Plates are needed in pairs on the sides of a lifting arm's tube, 40 mm wide and 50 mm high, to hold a 20 mm pin 52 mm below the tube's centreline. One pair takes the lift cylinder, which pushes with up to 4.2 kN, and on the same pin, 86 mm to one side of the arm's middle, a snubber that can pull back with 3 kN. The other carries the hanging clamp and sack, about 1 kN, and has a second duty. The clamp's eye hangs between the plates and has a round 54 mm shoulder 24 mm below the pin. It must swing freely to 35° from square to the arm and be stopped by the plates before 50°, either way. One design should serve both places, 600 a year.

The stop shapes this plate more than the load does. With cylinder and snubber both acting, the worse plate takes 2.1 + 3 × 62/48 = 6 kN, and the 20 mm hole in 8 mm of S355 sees only 37 MPa of bearing pressure.

The plate widens at pin level into two ears that reach 32 mm from the pin. When the eye swings about 47°, its shoulder meets an ear. That leaves 12° beyond the 35° it needs. At the cylinder the ears do no harm, so all four plates are the same.

The top is 80 mm wide and ends 8 mm above the tube's centreline, so the plate laps 33 mm of the tube's side and has a long weld. Below the pin a 20 mm radius leaves 10 mm of steel round the hole. The plate is laser-cut, and its hole is reamed in line with its partner's after welding, so that the pin slides through both.

CAD program (CadQuery, mm):

```python
"""Arm lug. The pin's axis runs through the origin, and the tube's centreline lies 52 mm from it toward +y."""

import math

import cadquery as cq

CHEEK_T = 8
CHEEK_R = 20
PIN_D = 20
ARM_LUG_DROP = 52
ARM_LUG_W = 80
ARM_LUG_TOP = 8
LUG_EAR = 32
LUG_EAR_ANGLE = 84

top = ARM_LUG_DROP + ARM_LUG_TOP
ear_x = LUG_EAR * math.sin(math.radians(LUG_EAR_ANGLE))
ear_y = -LUG_EAR * math.cos(math.radians(LUG_EAR_ANGLE))

lug = (
    cq.Workplane("XY")
    .polyline([(0, 0), (ear_x, ear_y), (ARM_LUG_W / 2, top), (-ARM_LUG_W / 2, top), (-ear_x, ear_y)])
    .close()
    .extrude(CHEEK_T)
    .union(cq.Workplane("XY").circle(CHEEK_R).extrude(CHEEK_T))
    .faces(">Z")
    .workplane(origin=(0, 0, 0))
    .hole(PIN_D)
)

result = lug
```
